Behind a window in a rail cart's end plate sits an electrical socket, into which the operator pushes a plug from outside. Design what holds the socket.

The datum is the end plate's inner face, with Y running into the cart. The window's sill is the height datum.

The socket's housing is 82 mm wide and 46 mm high. It stands with its underside 1 mm below the sill and reaches from Y 18 to Y 138. Two M6 threads, 14 mm deep, open in its underside at Y 73, 25 mm either side of its middle. Cables leave at the back. The space below is free, and a hand can reach up into it from under the cart.

Take 300 N of push on the plug, 23 mm above the housing's underside. The end plate is weldable steel, 15 mm thick, and is painted after welding. Under the window it reaches at least 27 mm below the sill. Each cart has two of these sockets, so we need 200 a year.

A flat shelf welded by one edge to the end plate is enough. I cut it by laser from 8 mm S235, with no bends.

It is 120 mm wide and 150 mm deep, so the housing has 19 mm to spare on each side and 12 mm at the back. The two far corners are rounded to 10 mm, because hands reach past them to the cables and screws. The laser leaves the edges of both faces sharp enough to cut those hands, so they are broken by 0.5 mm along the three free sides; the welded side stays square.

A push of 300 N, 27 mm above the shelf's middle plane, makes 8.1 N·m. Over 120 x 8² / 6 = 1280 mm³ that is 6 MPa, so the shelf stays stiff under a rough hand.

Only 1 mm of end plate is left between the shelf and the sill, so the weld is a single fillet along the underside, with a throat of 4 mm. The push acts 32 mm above that throat and makes 9.6 N·m there. Over 120 x 4² / 6 = 320 mm³ that is 30 MPa, still little for S235.

Two 6.6 mm holes, 50 mm apart and 73 mm from the end plate, pass M6 screws from below. A 20 mm screw then has 12 mm of thread in the housing and does not reach the end of its 14 mm hole. The shelf is painted together with the end plate.

The model, in build123d:

```python
"""Socket shelf. Y = 0 is the end plate's inner face; Z = 0 is the shelf's middle plane, 5 mm below the window's sill."""

from build123d import *

sides = (-1, 1)
deck_length = 3600
overhang = 12
end_t = 15
shelf_t = 8
end_y = deck_length / 2 - overhang - end_t  # inner face of the end plates
socket_shelf = (120, 150)
socket_y = -1700
socket_pitch = 50
edge_break = 0.5  # on the cut edges that a hand can meet; the welded one stays square


def outline(points, plane=Plane.XY):
    """A polygon; a third number rounds that corner."""
    with BuildSketch(plane) as sketch:
        Polygon(*[p[:2] for p in points], align=None)
        for x, y, radius in (p for p in points if len(p) == 3):
            fillet(sketch.vertices().sort_by_distance((x, y, 0))[0], radius)
    return sketch.sketch


def mirrored(half):
    return half + [(-p[0], *p[1:]) for p in reversed(half)]


def cut_plate(corners, t, holes=()):
    """A plate about its middle plane; holes are (x, y, diameter)."""
    with BuildPart() as plate:
        extrude(outline(corners), t / 2, both=True)
        for x, y, d in holes:
            with Locations((x, y)):
                Hole(d / 2)
    return plate.part


def dressed(plate, welded):
    """A plate with the edges of its outline broken on both faces, but for those that are welded."""
    with BuildPart() as piece:
        add(plate)
        faces = piece.faces().filter_by(Plane.XY).sort_by(Axis.Z)
        rims = [face.outer_wire() for face in (faces[0], faces[-1])]
        chamfer([edge for rim in rims for edge in rim.edges() if not welded(edge @ 0.5)], edge_break)
    return piece.part


corners = mirrored([(socket_shelf[0] / 2, 0), (socket_shelf[0] / 2, socket_shelf[1], 10)])

shelf = cut_plate(corners, shelf_t, [(s * socket_pitch / 2, socket_y + end_y, 6.6) for s in sides])

result = dressed(shelf, lambda middle: middle.Y < 1)
```
